Pairs of M6 bolts, 14 mm apart and tightened to 8 kN each, clamp the moulded glass-polyester housing of a circuit breaker's pole, and this piece holds the front ends of one pair. It lies in a notch 6.35 mm deep and 27.4 mm high, centred on the pair, whose side wall is 6.7 mm from the bolts' line and whose other side is open to the housing's edge, 7 mm from that line; the bolts come through 9.6 mm holes and end 1.1 mm short of the housing's front face, against which a steel beam may lie. It works dry, indoors, and we need 16,000 a year.

Two bolts at 8 kN have to be held without crushing the moulding or standing proud under the beam. One plate of S355 with two M6 threads serves as the nut for both, and because it spans the pair it can't spin while the bolts are tightened from behind.

At 13 × 27 mm it nearly fills the notch. Less the two 9.6 mm holes it bears on about 203 mm², so 16,000 / 203 = 79 MPa. Separate 12 mm washers over the same holes would leave 41 mm² each, or 197 MPa.

The thickness is 6.35 mm, flush with the housing. The bolts stop 1.1 mm short, so 5.2 mm of thread is engaged, as much as in a standard M6 nut. There is 3.5 mm of steel outside each thread. The outline is laser-cut with 2 mm corners, the holes are drilled and tapped in a jig, and the plate is zinc-plated.

The model, in FreeCAD:

```python
"""Tie plate. The nut of two rim bolts."""

import FreeCAD as App
import Part
from FreeCAD import Vector

LEVER_T = 6.35
SIDES = (-1, 1)
TIE_PLATE = (13, 27)
RIM_PAIR = 14

wide, high = TIE_PLATE
plate = Part.makeBox(wide, LEVER_T, high, Vector(-wide / 2, 0, -high / 2))
corners = [e for e in plate.Edges if abs(e.Length - LEVER_T) < 1e-6]
plate = plate.makeFillet(2, corners)

holes = [
    Part.makeCylinder(6 / 2, LEVER_T + 2, Vector(0, -1, s * RIM_PAIR / 2), Vector(0, 1, 0))
    for s in SIDES
]

result = plate.cut(holes)
Part.show(result)
```
